A magnetic sensor reads the angle of a powered leg joint. This piece holds its circuit board over a magnet on the joint's axis.

- Datum: the fixed bracket's inboard face and the joint's axis. Heights run inboard.
- Fixing, on the bracket: 3 mm dowels at 13 mm either side, 47 mm above the axis, and M3 threads at 8 mm either side, 49 mm above it. The dowels stand out 5 mm. A 7.5 mm hole for the lead is 48 mm above the axis.
- A link turns between bracket and sensor: 43 mm radius, up to 13 mm high, with the magnet flush in its face.
- Board: 36 × 22 × 1.6 mm, its sensor face at 16 mm; 2.2 mm holes 14.5 mm either side. Its plug, behind, needs 21 × 19 × 3.5 mm.
- The wearer's hip or knee is beyond: stay within 26 mm, with the 3 mm foam pad that is glued on the cover's inboard face.
- Must not disturb the magnet's field, and must protect the board from knocks.
- 240 a year.

The board has to sit on the axis, yet the only fixed metal is beyond the rim of the turning link. So the cover is an arm: a foot on the bracket, and a reach across the link to the middle.

It is milled from a 6061 block. Aluminium leaves the magnet's field alone, and pocket and dowel holes are cut in one grip, which ties the board's place to the dowels. The pocket is 0.15 mm larger than the board, so the sensor can stray by about 0.1 mm at most in it.

The foot starts 44 mm from the axis and the arm's underside is at 14 mm, which leaves 1 mm to the link both ways. The arm is 9 mm thick and ends at 23 mm.

Behind the board is a 22 × 20 mm well for the plug, over a 1.5 mm floor. Its corners have a radius of 1 mm, and clear those of the 21 × 19 mm that the plug needs by 0.29 mm. A radius of 3 mm would cut 0.5 mm into them, and the board couldn't seat; 1.5 mm would clear them by 0.09 mm, which is less than the board can stray. The corners take a 2 mm cutter, but the well is only 3.9 mm deep below the board's seat. A channel, 7.5 mm wide and as deep, leads from it to the bracket's hole, and the lead lies in it clear of the moving link. The head is 42 × 28 mm, with walls of 2.9 mm round the board.

The model, in FreeCAD:

```python
"""Encoder cover. Stands on two dowels, reaches over the turning link, and holds the joint's encoder board on the axis in a close pocket.

z = 0 is the fixed bracket's inboard face. z runs outboard, so heights inboard of that face are negative here; y runs up from the joint's axis.
"""

import FreeCAD as App
import Part
from FreeCAD import Vector

CLEAR = {2: 2.4, 3: 3.4, 4: 4.5, 5: 5.5, 6: 6.6, 8: 9}
REAMING, REAMER_RUN_OUT, DRILL_POINT = 0.2, 1, 0.182  # a 140 degree point's length, in diameters
Z = Vector(0, 0, 1)


def level(points, z):
    return [(p[0], p[1], z) for p in points]


OUTPUT_Z = (-13, -1)
OUTPUT_R = 43
BOARD_T, BOARD_CORNER = 1.6, 2
ENCODER_BOARD, ENCODER_SCREWS = (36, 22), [(-14.5, 0, 0), (14.5, 0, 0)]
ENCODER_Z = -16
ENCODER_LID_Z = -23
ENCODER_RIM = OUTPUT_Z[0] - 1
ENCODER_FLOOR = -21.5
ENCODER_LID, ENCODER_ARM, ENCODER_FOOT, ENCODER_WELL = (42, 28), 32, (OUTPUT_R + 1, 54), 22
ENCODER_FOOT_SCREWS, ENCODER_DOWELS, ENCODER_DOWEL = [(k * 8, 49, -6) for k in (-1, 1)], [(k * 13, 47, 0) for k in (-1, 1)], (3, 10)
ENCODER_WAY, ENCODER_LEAD_Y = 7.5, 48  # the lead's plug passes this way
ENCODER_POCKETS = [((ENCODER_BOARD[0] + 0.15, ENCODER_BOARD[1] + 0.15), BOARD_CORNER, 0, ENCODER_Z - BOARD_T),  # size, corner, middle and floor: the board,
                   ((ENCODER_WELL, ENCODER_BOARD[1] - 2), 1, 0, ENCODER_FLOOR),  # its plug, with room for the plug's corners,
                   ((ENCODER_WAY, ENCODER_LEAD_Y + ENCODER_WAY / 2), 3, (ENCODER_LEAD_Y + ENCODER_WAY / 2) / 2, ENCODER_FLOOR)]  # and its lead
# kind, diameter, depth, places, and the way the mouths face
ENCODER_COVER_HOLES = [("tap", 2, ENCODER_Z - BOARD_T - ENCODER_LID_Z, level(ENCODER_SCREWS, ENCODER_Z - BOARD_T), Z),
                       ("ream", ENCODER_DOWEL[0] + 0.02, ENCODER_DOWEL[1] / 2 + 1, ENCODER_DOWELS, Z),
                       ("drill", CLEAR[3], -ENCODER_FOOT_SCREWS[0][2], level(ENCODER_FOOT_SCREWS, 0), Z),
                       ("flat", 6.4, ENCODER_FOOT_SCREWS[0][2] - ENCODER_LID_Z, level(ENCODER_FOOT_SCREWS, ENCODER_LID_Z), -Z)]


def cut_holes(shape, groups):
    """Cuts each group of holes; reamed holes have the drill's run-out under them."""
    for kind, d, depth, at, out in groups:
        for p in at:
            mouth = Vector(*p)
            shape = shape.cut(Part.makeCylinder(d / 2, depth, mouth, -out))
            if kind == "ream":
                drill = round(d - REAMING, 1)
                bottom = mouth - out * (depth + REAMER_RUN_OUT)
                shape = shape.cut(Part.makeCylinder(drill / 2, depth + REAMER_RUN_OUT, mouth, -out))
                shape = shape.cut(Part.makeCone(drill / 2, 0, DRILL_POINT * drill, bottom, -out))
    return shape


def round_corners(prism, radius):
    """Fillets the upright edges of a prism."""
    return prism.makeFillet(radius, [e for e in prism.Edges if e.BoundBox.ZLength > 1])


def encoder_outline(end):
    """The encoder cover's outline, with sharp corners, as far as a height above the axis."""
    x, y = ENCODER_LID[0] / 2, ENCODER_LID[1] / 2
    neck = x - (x - ENCODER_ARM / 2) * (end - y) / (ENCODER_FOOT[1] - y)
    points = [(x, -y), (x, y), (neck, end), (-neck, end), (-x, y), (-x, -y), (x, -y)]
    return Part.Face(Part.makePolygon([Vector(*p) for p in level(points, 0)]))


part = round_corners(encoder_outline(ENCODER_FOOT[1]).extrude(Vector(0, 0, ENCODER_LID_Z)), 5)

# room for the turning link, wider than the cover
part = part.cut(Part.makeBox(2 * ENCODER_LID[0], 2 * OUTPUT_R, -ENCODER_RIM,
                             Vector(-ENCODER_LID[0], ENCODER_FOOT[0] - 2 * OUTPUT_R, ENCODER_RIM)))

for (length, width), radius, y, floor in ENCODER_POCKETS:
    pocket = Part.makeBox(length, width, -floor, Vector(-length / 2, y - width / 2, floor))
    part = part.cut(round_corners(pocket, radius))

part = cut_holes(part, ENCODER_COVER_HOLES)

result = part.removeSplitter()
Part.show(result)
```
